The drone's round drum has a formed lower shell that ends at z 243 above the ground. Over it sits a leg ring with four arches whose crowns reach z 297. We need the piece that closes the outer wall between them.

- Shell rim: inner radius about 274.5; it slides on from below and must come off for service.
- Eight posts in the wall offer flat bonding faces 18 wide, 272.9 from the axis at their middle, from z 223 to 257.
- Four leg ribs, 17 wide, cross the wall on the diagonals, from z 296 upward.
- No load beyond handling, airflow and rain.
- Visible through the arches, so it needs a glossy black face.
- 40 a year.

This is a plain cylinder that carries nothing, so sheet is enough: 0.8 mm ASA, cut flat by laser, rolled hot over a form so that it keeps its curve, and welded. No forming plug is needed for 40 a year. The weld lies behind a leg, out of sight, and the band is painted.

The outer radius is 274, which leaves about 0.5 mm inside the shell's rim. The band starts at z 235, so the shell laps it by 8 mm and still slides off. It ends at z 326, 29 mm above the arch crowns, so no gap shows from a low angle.

Inside, 0.3 mm is left for adhesive at the middle of each post's flat face and 0.15 mm at its edges, over 22 mm of height. Four notches, 22 mm wide and open at the top from z 292, clear the ribs by 2.5 mm at each side and 4 mm below. The band can therefore be pushed up from underneath after the legs are on.

CAD program (OpenSCAD, mm):

```openscad
// Drum band.

$fn = 720;

eps = 0.01;

RIB_Z = 296;
BAND_R = 274;
BAND_T = 0.8;
BAND_Z = [235, 326];
BAND_NOTCH = 22;
BAND_NOTCH_Z = RIB_Z - 4;

// A box between three pairs of limits.
module block(x, y, z) {
    translate([x[0], y[0], z[0]])
        cube([x[1] - x[0], y[1] - y[0], z[1] - z[0]]);
}

function across(width) = [-width / 2, width / 2];

module band() {
    difference() {
        translate([0, 0, BAND_Z[0]])
            linear_extrude(BAND_Z[1] - BAND_Z[0])
                difference() {
                    circle(BAND_R);
                    circle(BAND_R - BAND_T);
                }
        for (a = [45 : 90 : 315])
            rotate([0, 0, a])
                block([BAND_R - 5, BAND_R + 5], across(BAND_NOTCH), [BAND_NOTCH_Z, BAND_Z[1] + eps]);
    }
}

band();
```
